A vacuum gripper tool hangs from a feeder's arm by a round flange. This part holds the tool's electric and air connections beside that flange, where the feeder's plugs come in from above.

Datum: the centre of the flange's underside.
- The flange is 125 mm across, with two M5 tapped holes at x ±20, y -51.
- Below it a sleeve of 39 mm radius stands in the middle, with a 3 mm fillet at its root.
- An M8 screw head, 13 mm across, sits on the underside at (0, -50) and must stay reachable.
- To carry: five M12 feed-throughs and one air union, all with M16 x 1.5 bodies and 19 mm hexagons, fitted from below. The plugs above are 15 mm across and must clear the flange's rim.
- A snagged lead may pull with 100 N.
- Oily press shop. 100 a year.

Everything here lies in one plane, so a flat laser-cut plate does it. It is 5 mm of 5052, which gives the M16 x 1.5 threads just over three turns, and it is anodised against oil and handling.

The six holes stand in a row at y -88, well outside the rim at 62.5. A pitch of 26 mm leaves 4 mm between hexagons even corner to corner. The row needs a plate 160 mm wide, but at the flange there is less to hold, so it narrows to 64 mm. That inner edge is at y -43, 1 mm clear of the sleeve's fillet. A 17 mm notch leaves 2 mm round the M8 head, so the carrier screw can be turned with the plate in place.

A 100 N pull acts 37 mm from the two M5 screws: 3.7 N m. Across the screw holes and notch about 60 mm of width is left, 250 mm³, so the plate sees 15 MPa.

The part in build123d (millimetres):

```python
"""Socket plate. z = 0 is the plate's underside, 5 mm below the flange's; x and y count from the flange's centre."""

from collections import namedtuple
from build123d import *

Thread = namedtuple("Thread", "d pitch drill clear")
M5 = Thread(5, 0.8, 4.2, 5.5)
M16_FINE = Thread(16, 1.5, 14.5, 17)
FLANGE_PCD = 100
SOCKET_PLATE_T, SOCKET_PLATE_R, SOCKET_PLATE_WIDTHS, SOCKET_PLATE_YS = 5, 4, (64, 160), (-43, -75, -103)
SOCKET_PLATE_NOTCH, SOCKET_PLATE_SCREWS = 17, ((-20, -51), (20, -51))
SOCKET_Y, SOCKET_PITCH = -88, 26
SOCKET_XS = [SOCKET_PITCH * (k - 2.5) for k in range(6)]


def socket_plate_outline():
    """It widens toward the sockets; the notch clears a carrier screw."""
    (narrow, wide), (root, knee, edge) = SOCKET_PLATE_WIDTHS, SOCKET_PLATE_YS
    with BuildSketch() as outline:
        Polygon((-narrow / 2, root), (-wide / 2, knee), (-wide / 2, edge), (wide / 2, edge), (wide / 2, knee), (narrow / 2, root), align=None)
        fillet(outline.vertices(), SOCKET_PLATE_R)
        SlotCenterPoint((0, 0), (0, -FLANGE_PCD / 2), SOCKET_PLATE_NOTCH, mode=Mode.SUBTRACT)
    return outline.sketch


with BuildPart() as part:
    extrude(socket_plate_outline(), SOCKET_PLATE_T)
    with Locations(*SOCKET_PLATE_SCREWS):
        Hole(M5.clear / 2)
    with Locations(*[(x, SOCKET_Y) for x in SOCKET_XS]):
        Hole(M16_FINE.d / 2)

result = part.part
```
